To draw dirty water through its filter, a pool cleaner needs an axial impeller that moves at least 10 m³/h upward at 2,600 rpm. The motor gives 0.15 N m, of which the shaft seal takes 0.02, and turns anticlockwise seen from above. Heights count from the top end of the upright 8 mm shaft, which has two flats 6 mm apart over its last 13 mm and an M4 thread in its end. A fixed round duct surrounds the blades; its bore is 56.7 mm, straight from 8 mm below the shaft's end upward. Fine sand gets through the filter, the water is chlorinated or salt, and 20,000 pieces a year are planned.

Pitch settles the flow. Five blades rise 7.5 mm over 62 degrees, a pitch of 43.5 mm. Without slip, 2,600 rpm would move the water at 1.9 m/s through 22 cm², or 15 m³/h; the 10 m³/h asked for needs two thirds of that. I expect about 11.5 m³/h at 0.09 N m, and 0.11 with a clogged filter, inside the 0.13 that the seal leaves.

The diameter is 55 mm, which leaves 0.8 mm to the duct. Sand passes, and little water leaks back.

Each blade covers 65 of its 72 degrees seen from above. As no blade overlaps the next, a plain two-part injection mould reaches under all of them. For the same reason the hub is straight, 15 mm across, over the blades' 7.5 mm of height, and narrows only above them. With the usual 0.7° of draft from the blades' lower edges upward, it would leave the mould's lower half an undercut of up to 0.08 mm beneath each blade. I take PA6 with 30 % glass, so that the blades, about 2.4 mm thick along the shaft, stay stiff when wet.

The hub grips 12 mm of the shaft, and its flats carry the torque. A shoulder rests on the shaft's end under an M4 screw, whose head lies sunk in the nose.

The part in FreeCAD (millimetres):

```python
"""Impeller, nose up. z = 0 is at the blades' lower edges, 7 mm below the shaft's end."""

import FreeCAD as App
import Part
from FreeCAD import Vector
from math import cos, radians, sin, tan

SHAFT_D = 8
SHAFT_FLAT = 3
IMPELLER_D = 55
IMPELLER_H = 14
BLADES, BLADE_RISE, BLADE_SWEEP, BLADE_ARC = 5, 7.5, 62, 20
UP = Vector(0, 0, 1)


def polar(r, angle):
    return Vector(r * cos(radians(angle)), r * sin(radians(angle)), 0)


def outline(x, y, z):
    """A rectangle about the z axis that reaches x and y to each side."""
    return Part.makePolygon([Vector(-x, -y, z), Vector(x, -y, z), Vector(x, y, z), Vector(-x, y, z), Vector(-x, -y, z)])


def peg(z, d, length, draft=0):
    """A boss or a core pin of diameter d at its foot, narrowing by draft."""
    if not draft:
        return Part.makeCylinder(d / 2, length, Vector(0, 0, z))
    return Part.makeCone(d / 2, d / 2 - length * tan(radians(draft)), length, Vector(0, 0, z))


def turned(profile):
    """A solid of revolution about z through (radius, z)."""
    points = [Vector(r, 0, z) for r, z in profile]
    return Part.Face(Part.makePolygon(points + points[:1])).revolve(Vector(0, 0, 0), UP, 360)


def d_shaft(d, flat, z0, z1, draft=0):
    """A shaft with two flats, or its bore; draft widens it toward z0."""
    lean = (z1 - z0) * tan(radians(draft))
    flats = Part.makeLoft([outline(flat + lean, d, z0), outline(flat, d, z1)], True, True)
    return peg(z0, d + 2 * lean, z1 - z0, draft).common(flats)


def helicoid(r0, r1, a0, a1):
    """A sector between two radii and two angles, screwed up through the blades' height."""
    middle = (a0 + a1) / 2
    sector = Part.Wire([
        Part.Arc(polar(r0, a0), polar(r0, middle), polar(r0, a1)).toShape(),
        Part.makeLine(polar(r0, a1), polar(r1, a1)),
        Part.Arc(polar(r1, a1), polar(r1, middle), polar(r1, a0)).toShape(),
        Part.makeLine(polar(r1, a0), polar(r0, a0)),
    ])
    axis = Part.Wire([Part.makeLine(Vector(0, 0, 0), Vector(0, 0, BLADE_RISE))])
    # A left-hand helix guides the turn
    helix = Part.makeHelix(BLADE_RISE * 360 / BLADE_SWEEP, BLADE_RISE, 1, 0, True)
    sweep = Part.BRepOffsetAPI.MakePipeShell(axis)
    sweep.setAuxiliarySpine(helix, True, 0)
    sweep.add(sector)
    sweep.build()
    sweep.makeSolid()
    return sweep.shape()


def blade_plan():
    """The sector that a blade covers, which leaves a land on both of its edges."""
    points = [Vector(0, 0, 0), *[polar(40, angle) for angle in (-BLADE_SWEEP - 1.5, -BLADE_SWEEP / 2, 1.5)]]
    return Part.Face(Part.makePolygon(points + points[:1])).extrude(Vector(0, 0, BLADE_RISE))


IMPELLER_SEAT = 7


def make_impeller():
    blade = helicoid(6, IMPELLER_D / 2, -BLADE_ARC / 2, BLADE_ARC / 2).common(blade_plan())
    # The hub is straight until just above the blades, so that the mould's lower half draws from under them
    hub = turned([(0, -5), (7.2, -5), (7.5, 0), (7.5, BLADE_RISE + 0.5), (7.35, IMPELLER_H - 2.5), (6.6, IMPELLER_H), (0, IMPELLER_H)])
    blades = [blade.rotated(Vector(0, 0, 0), UP, i * 360 / BLADES) for i in range(BLADES)]
    part = hub.multiFuse(blades).removeSplitter()
    for tool in (
        d_shaft(SHAFT_D + 0.02, SHAFT_FLAT + 0.01, -5, IMPELLER_SEAT, 0.55),
        peg(-5, SHAFT_D + 1.2, 0.6, 45),
        peg(IMPELLER_SEAT, 4.4, 3),
        peg(IMPELLER_SEAT + 2.5, 8.5, 5, -1),
    ):
        part = part.cut(tool)
    return part


result = make_impeller()
Part.show(result)
```
